Needed: the rear body section of a servo motor, 20,000 a year. It covers the brake, holds the rear bearing and carries the encoder. Datum: front joint face; rear one at 31.5.

- Front: spigot 72.97 h7, 4 long, with O-ring.
- Brake: 68 across, ends at 25.5, but at 23.8 within the 36 opening in its middle; three screw heads at radius 30.25, from 75° every 120°, reach 27.2.
- Bearing 6001 (28 x 8) from 24, then 1.6 for spring washers pushing back with 84 N. Radial load 83 N. The 12 mm shaft passes out.
- Rear: cover with socket 73 H7, 4.3 deep, O-ring 70 x 1.5, four M3 screws at (20.5, 35.5) and every 90°.
- Encoder holder: bore 32.2, foot 60.3; three M2.5 screws at 0°, 120°, 240° and two 2.5 dowels at 150°, 330°, all on a 52 circle.
- Four M4 body screws at (-20, 35.2) and every 90°, heads under the cover.
- Outline 80 across, flats 50 wide.

A cup with a bearing boss, thick lugs and cored holes suits die-casting in A380. Draft is 0.6° outside, and the joint faces carry 0.6 mm of stock for turning.

The bearing and its washers need room to 33.6, past the rear face at 31.5. So the boss stands 3.6 proud, and its 32 mm outside doubles as the encoder holder's pilot. A 1.5 mm lip with a 13 mm opening backs the washers and clears the shaft.

The rear wall is 3.5 thick, which leaves 0.8 mm to the brake's screw heads. Under the M2.5 threads it grows to 5, still 1 mm clear of the brake. Counterbores 5.5 deep sink the M4 heads. The rear spigot's groove, 70.7 across, squeezes the O-ring by 0.35. Lugs without a body screw are cored 20.4 deep to keep the metal even.

CAD program (CadQuery, mm):

```python
"""Brake housing."""

from math import cos, radians, sin, tan
import cadquery as cq

SIDE, FLAT_W, RECESS_R, EDGE_R = 80, 50, 8, 1.5
Z_HOUSING = 68
Z_COVER = 99.5
HOUSING_L = Z_COVER - Z_HOUSING
STOCK, CAST_R, LEAD_IN = 0.6, 0.5, 0.3  # machining stock and inside corners of castings, chamfer of fits
HOUSING_DRAFT = 0.6
CORE_DRAFT = 2.5
SPIGOT_D = 73
SPIGOT_PLAY = 0.03
SPIGOT_H = 4
SPIGOT_BORE = 68
SOCKET_H = 4.3
GROOVE_D = 70.7
GROOVE_W = 2
GROOVE_AT = 0.9
ORING_LEAD = 0.5
BODY_SCREW_AT = (-20, 35.2)
BODY_HOLE = 4.5
BODY_HEAD_D = 7.2
BODY_HEAD_H = 5.5
BOSS_D = 7
REAR_BEARING = (12, 28, 8, 17.1)
Z_REAR_BEARING = 92
WAVES = 2
WAVE_T = 0.3
WAVE_H = 1.3
HOUSING_WALL, REAR_BOSS_D, REAR_BOSS_H, REAR_LIP_D, HOLDER_BOSS_H, LUG_CORE_L = 3.5, 32, 3.6, 13, 5, 21
COVER_SCREW_AT = (20.5, 35.5)
COVER_TAP = 5.9
HOLDER_PCD = 52
DOWEL_ANGLE = 150
DOWEL_BORE = 2.48


def polar(radius, angle):
    return radius * cos(radians(angle)), radius * sin(radians(angle))


def turned(point, angle):
    """A point turned about the axis."""
    c, s = polar(1, angle)
    return point[0] * c - point[1] * s, point[0] * s + point[1] * c


def around(points, count):
    return [turned(point, 360 * k / count) for k in range(count) for point in points]


def circle_of(diameter, count, start=0):
    return around([polar(diameter / 2, start)], count)


def lean(height, angle=CORE_DRAFT):
    return height * tan(radians(angle))


def revolved(corners):
    """A half section through corners (radius, z), revolved about z."""
    return cq.Workplane("XZ").polyline(corners).close().revolve(360, (0, 0, 0), (0, 1, 0))


def tapped(size, pitch, depth):
    """A blind tapped hole, going down from z = 0: the thread, then the drill's run-out and point."""
    core, end = (size - pitch) / 2, depth + 2 * pitch
    return revolved([(0, 0), (size / 2, 0), (size / 2, -depth), (core, -depth), (core, -end), (0, -end - lean(core, 20))])


def copies(solid, points, z):
    """Copies of a solid at points of the plane at height z."""
    return cq.Workplane(origin=(0, 0, z)).pushPoints(points).eachpoint(lambda loc: solid.moved(loc), True)


def body_section():
    """The body's section: four flats, and recesses that let a key reach the flange bolts."""
    far, near = SIDE / 2, FLAT_W / 2
    corners = around([(far, near), (near, near), (near, far)], 4)
    recesses = cq.selectors.BoxSelector((-near - 1, -near - 1, -1), (near + 1, near + 1, 1))
    return (
        cq.Sketch()
        .polygon([*corners, corners[0]])
        .vertices(">X or <X or >Y or <Y").fillet(EDGE_R)
        .reset()
        .vertices(recesses).fillet(RECESS_R)
        .reset()
    )


BODY_SCREWS = around([BODY_SCREW_AT], 4)
LUG_CORES = [(-x, y) for x, y in BODY_SCREWS]
COVER_SCREWS = around([COVER_SCREW_AT], 4)
HOLDER_SCREWS = circle_of(HOLDER_PCD, 3)
DOWELS = circle_of(HOLDER_PCD, 2, DOWEL_ANGLE)
SPIGOT_R, SWING_R = (SPIGOT_D - SPIGOT_PLAY) / 2, 56


def spigot(z):
    """A turned spigot with its O-ring groove, from root to tip."""
    steps = [(SPIGOT_R, 0), (SPIGOT_R, GROOVE_AT), (GROOVE_D / 2, GROOVE_AT), (GROOVE_D / 2, GROOVE_AT + GROOVE_W),
             (SPIGOT_R, GROOVE_AT + GROOVE_W), (SPIGOT_R, SPIGOT_H - LEAD_IN), (SPIGOT_R - LEAD_IN, SPIGOT_H)]
    return [(r, z + h) for r, h in steps]


def socket_cut():
    """The joint face and the bore that takes a spigot, from mouth to floor."""
    return [(SWING_R, 0), (SPIGOT_D / 2 + ORING_LEAD, 0), (SPIGOT_D / 2, GROOVE_AT), (SPIGOT_D / 2, SOCKET_H),
            (0, SOCKET_H), (0, -2 * STOCK), (SWING_R, -2 * STOCK)]


BOSS_FRONT = Z_REAR_BEARING - Z_HOUSING
SEAT_END = BOSS_FRONT + REAR_BEARING[2] + WAVE_H + (WAVES - 1) * WAVE_T
REAR_SEAT = [(REAR_BEARING[1] / 2 + LEAD_IN, BOSS_FRONT), (REAR_BEARING[1] / 2, BOSS_FRONT + LEAD_IN), (REAR_BEARING[1] / 2, SEAT_END),
             (REAR_LIP_D / 2, SEAT_END), (REAR_LIP_D / 2, HOUSING_L + REAR_BOSS_H + 1)]
HOLDER_ROOM_D = SPIGOT_BORE - 1

back, wall = HOUSING_L + STOCK, HOUSING_L - HOUSING_WALL
room, boss = SPIGOT_D / 2 - 0.4, REAR_BOSS_D / 2

# brake room, around the bearing boss
brake_room = (
    revolved([(0, -STOCK), (room, -STOCK), (room - lean(wall, 1.8), wall),
              (boss + lean(wall - BOSS_FRONT), wall), (boss, BOSS_FRONT), (0, BOSS_FRONT)])
    .faces(">Z").edges(cq.selectors.RadiusNthSelector(0)).fillet(1.5)
    .faces(">Z").edges(cq.selectors.RadiusNthSelector(-1)).fillet(2)
)

# body, with the spigot and the bearing boss on its rear wall
housing = (
    cq.Workplane(origin=(0, 0, -STOCK))
    .placeSketch(body_section())
    .extrude(HOUSING_L + STOCK, taper=HOUSING_DRAFT)
    .union(revolved([(HOLDER_ROOM_D / 2, HOUSING_L), *spigot(HOUSING_L), (HOLDER_ROOM_D / 2, HOUSING_L + SPIGOT_H)]))
    .union(cq.Workplane(origin=(0, 0, HOUSING_L)).circle(boss).extrude(REAR_BOSS_H))
    .cut(brake_room)
)

# bosses for the encoder
boss_h = HOLDER_BOSS_H + 1 - HOUSING_WALL
holder_boss = cq.Solid.makeCone(BOSS_D / 2, BOSS_D / 2 - lean(boss_h), boss_h, dir=cq.Vector(0, 0, -1))
housing = (
    housing.union(copies(holder_boss, HOLDER_SCREWS, wall + 1))
    .edges()
    .filter(lambda e: e.geomType() == "CIRCLE" and abs(e.Center().z - wall) < 1e-3 and e.radius() < BOSS_D / 2)
    .fillet(CAST_R)
)

# cored screw channels
mouth = BODY_HOLE / 2 + lean(back, 1)
channel = cq.Solid.makeCone(mouth, BODY_HOLE / 2, back + STOCK)
lug_core = cq.Solid.makeCone(mouth, mouth - lean(LUG_CORE_L, 1.5), LUG_CORE_L)
housing = housing.cut(copies(channel, BODY_SCREWS, -STOCK)).cut(copies(lug_core, LUG_CORES, -STOCK))

# socket and bearing seat
housing = housing.cut(revolved(socket_cut())).cut(revolved([(0, BOSS_FRONT), *REAR_SEAT, (0, REAR_SEAT[-1][1])]))

housing = (
    housing.cut(copies(tapped(3, 0.5, COVER_TAP).val(), COVER_SCREWS, HOUSING_L))
    .copyWorkplane(cq.Workplane(origin=(0, 0, HOUSING_L)))
    .pushPoints(BODY_SCREWS).hole(BODY_HEAD_D, BODY_HEAD_H)
    .pushPoints(HOLDER_SCREWS).hole(2.5)
    .pushPoints(DOWELS).hole(DOWEL_BORE)  # reamed for the dowels
)

result = housing
```
